- Drives a 40 mm roller axle of a load-moving skate, and holds it endways. The axle must slide out with the gear left in place.
- Datum: the gear face of a steel web; plus is toward the rollers.
- Needles run straight on this part: a sealed 58 mm bearing from +0.1 to +22.1, and a 60 mm one from -93.8 to -73.8. The case shuts the space beyond -93.8.
- Thrust bearings, bore 60, fill 0 to -8.75 and -73.8 to -65.05, and take up to 35 kN of side force.
- Meshes at module 4, 20°: a 12-tooth pinion at 72 mm, and on its other side a 15-tooth idler at 78 mm, both shifted +0.3. The case pocket is 104 mm across.
- Torque: 2,000 N m in at peak, half to the axle, half to the idler. Every second one meets the idler alone and takes 1,000 N m from it.
- The axle has two opposite keys, 12 x 8, round-ended, which begin at -53.8 and run on into the rollers. A nut with a 50 x 5 mm flange and a 40 mm body pulls from the far end; the roller stack presses on +25.5 with 60 kN.
- 120 a year.

Both centre distances give 24 teeth, shifted by -0.3. At peak a tooth sees 2,000 / 0.048 = 41.7 kN, so the teeth use the space between the thrust bearings: 56 mm wide, with 0.3 mm of end play.

Teeth and raceways both need a hard skin, hence 16MnCr5. It is turned, hobbed and broached, then case-hardened, and bore and raceways are ground. The blank is a long quill, 118.3 mm, with the gear as a rim 101.6 mm across. The hob runs out freely on both sides, because the quill is only 60 mm there.

The quill steps down to 58 mm just short of the web's face, behind which the sealed bearing begins. The 40 mm bore has two keyways right through, which broaching needs anyway. At 1,000 N m the keys press on their flanks with roughly 110 MPa. A recess 50.2 mm wide and 5 deep takes the nut's flange, which also covers the keyways' ends.

CAD program (CadQuery, mm):

```python
"""Axle gear. A quill that runs in a needle bearing of the case and in the inner web's, whose seal runs on it. Two thrust bearings locate it, and it locates the axle.
Here z = 0 is its end at the nut, which lies at -92.8 from the web's gear face; z points toward the rollers."""

import math
import cadquery as cq

LEAD_IN = 0.5  # chamfer at seats, bores and shaft ends
SLOW_MODULE = 4
AXLE_TEETH = 24
SLOW_W = 56
SHIFT = 0.3
BACKLASH = 0.2
HOB_CORNER = 0.2
DRIVE_X = 372  # middle of the axle's three rollers, from the skate's middle
ROLLER_W = 80
AXLE_D = 40
KEY_W = 12
HUB_KEYWAY = 23.3
KEY_PLAY = 0.08
BEARING_W = 22
RACE_D = 58
SLEEVE_W = 28
LIP_T = 2
ROLLER_PITCH = ROLLER_W + SLEEVE_W
ROLLER_GAP = (SLEEVE_W - BEARING_W - LIP_T) / 2  # beside each roller, for the plates' and the weldment's scatter
INNER_T = 23.5
ROLLER_X = [DRIVE_X + k * ROLLER_PITCH for k in (-1, 0, 1)]
STACK_IN = ROLLER_X[0] - ROLLER_W / 2
GEARBOX_X = STACK_IN - ROLLER_GAP
CASSETTE_IN = GEARBOX_X - INNER_T
HUB_D = 60
NEEDLE_W = 20
JOURNAL_PLAY = 0.01
HUB_GAP = 1
THRUST_T = 8.75
THRUST_PLAY = 0.3
CASE_ROOM = SLOW_W + 2 * THRUST_T + THRUST_PLAY
CASE_X = CASSETTE_IN - CASE_ROOM
SLOW_X = CASSETTE_IN - THRUST_T - THRUST_PLAY / 2 - SLOW_W  # inboard face of the teeth
CASE_SEAT_X = CASE_X - NEEDLE_W
HUB_X = CASE_SEAT_X + HUB_GAP  # inboard end of this gear
NUT_D = 50
NUT_T = 5
NUT_PLAY = 0.2

RACE_R = (RACE_D - JOURNAL_PLAY) / 2


def tip_radius(module, teeth, shift=0):
    return module * (teeth / 2 + 1 + shift)


def turned(x, y, angle):
    """The point (x, y), turned about the origin by an angle in radians."""
    return x * math.cos(angle) - y * math.sin(angle), x * math.sin(angle) + y * math.cos(angle)


def tooth_gaps(z0, z1, module, teeth, shift=0):
    """The gaps of a spur gear with 20 degree involute flanks, and the root fillets that the hob's rounded corners leave."""
    pressure, pitch, corner = math.radians(20), module * teeth / 2, HOB_CORNER * module
    base, root, out = pitch * math.cos(pressure), pitch - (1.25 - shift) * module, tip_radius(module, teeth, shift) + 0.3
    half_tooth = (math.pi / 2 + 2 * shift * math.tan(pressure) - BACKLASH / module) / teeth + math.tan(pressure) - pressure
    half_land = (math.pi / 4 - 1.25 * math.tan(pressure)) * module - corner * (1 - math.sin(pressure)) / math.cos(pressure) + BACKLASH / 2

    def flank(r):
        roll = math.acos(base / r)
        return turned(r, 0, math.pi / teeth - half_tooth + math.tan(roll) - roll)

    def trochoid(slope):
        travel = (pitch - root - corner) / math.tan(slope)
        return turned(root + corner * (1 - math.sin(slope)), travel + corner * math.cos(slope), (half_land - travel) / pitch)

    rounding = [trochoid(math.radians(slope)) for slope in (90, 65, 45, 32, 25, 20)]
    start = max(base, math.hypot(*rounding[-1]))
    side = [rounding[-1], *[flank(start + (out - start) * (k / 5) ** 1.5) for k in range(1, 6)]]
    gap = (
        cq.Workplane("XY", origin=(0, 0, z0))
        .spline([(x, -y) for x, y in reversed(side)])
        .spline([(x, -y) for x, y in reversed(rounding)])
        .threePointArc((root, 0), rounding[0])
        .spline(rounding)
        .spline(side)
        .lineTo(out + module, 0)
        .close()
        .extrude(z1 - z0)
        .val()
    )
    return cq.Workplane("XY").newObject(
        [gap.rotate((0, 0, 0), (0, 0, 1), (k + 0.5) * 360 / teeth) for k in range(teeth)]
    )


AXLE_GEAR = (SLOW_MODULE, AXLE_TEETH, -SHIFT)
HUB_R = (HUB_D - JOURNAL_PLAY) / 2
HUB_L = STACK_IN - HUB_X
PILOT_END = CASSETTE_IN - HUB_GAP - HUB_X
TEETH_Z0 = SLOW_X - HUB_X
TEETH_Z1 = TEETH_Z0 + SLOW_W
TIP_R = tip_radius(*AXLE_GEAR)

# (radius, z) points
AXLE_GEAR_BLANK = [
    (HUB_R - LEAD_IN, 0),
    (HUB_R, LEAD_IN),
    (HUB_R, TEETH_Z0),
    (TIP_R - 1, TEETH_Z0),
    (TIP_R, TEETH_Z0 + 1),
    (TIP_R, TEETH_Z1 - 1),
    (TIP_R - 1, TEETH_Z1),
    (HUB_R, TEETH_Z1),
    (HUB_R, PILOT_END - (HUB_R - RACE_R)),
    (RACE_R, PILOT_END),
    (RACE_R, HUB_L - LEAD_IN),
    (RACE_R - LEAD_IN, HUB_L),
]
HUB_BORE = [
    (AXLE_D / 2 + LEAD_IN, HUB_L),
    (AXLE_D / 2, HUB_L - LEAD_IN),
    (AXLE_D / 2, NUT_T + LEAD_IN),
    (AXLE_D / 2 + LEAD_IN, NUT_T),
    ((NUT_D + NUT_PLAY) / 2, NUT_T),
    ((NUT_D + NUT_PLAY) / 2, 0),
]

# A turned ring with both keyways
keyways = cq.Workplane("XY").rect(2 * HUB_KEYWAY, KEY_W + KEY_PLAY).extrude(HUB_L)
gear = (
    cq.Workplane("XZ")
    .polyline([*AXLE_GEAR_BLANK, *HUB_BORE])
    .close()
    .revolve(360, (0, 0, 0), (0, 1, 0))
    .cut(keyways)
)

result = gear.cut(tooth_gaps(TEETH_Z0, TEETH_Z1, *AXLE_GEAR))
```
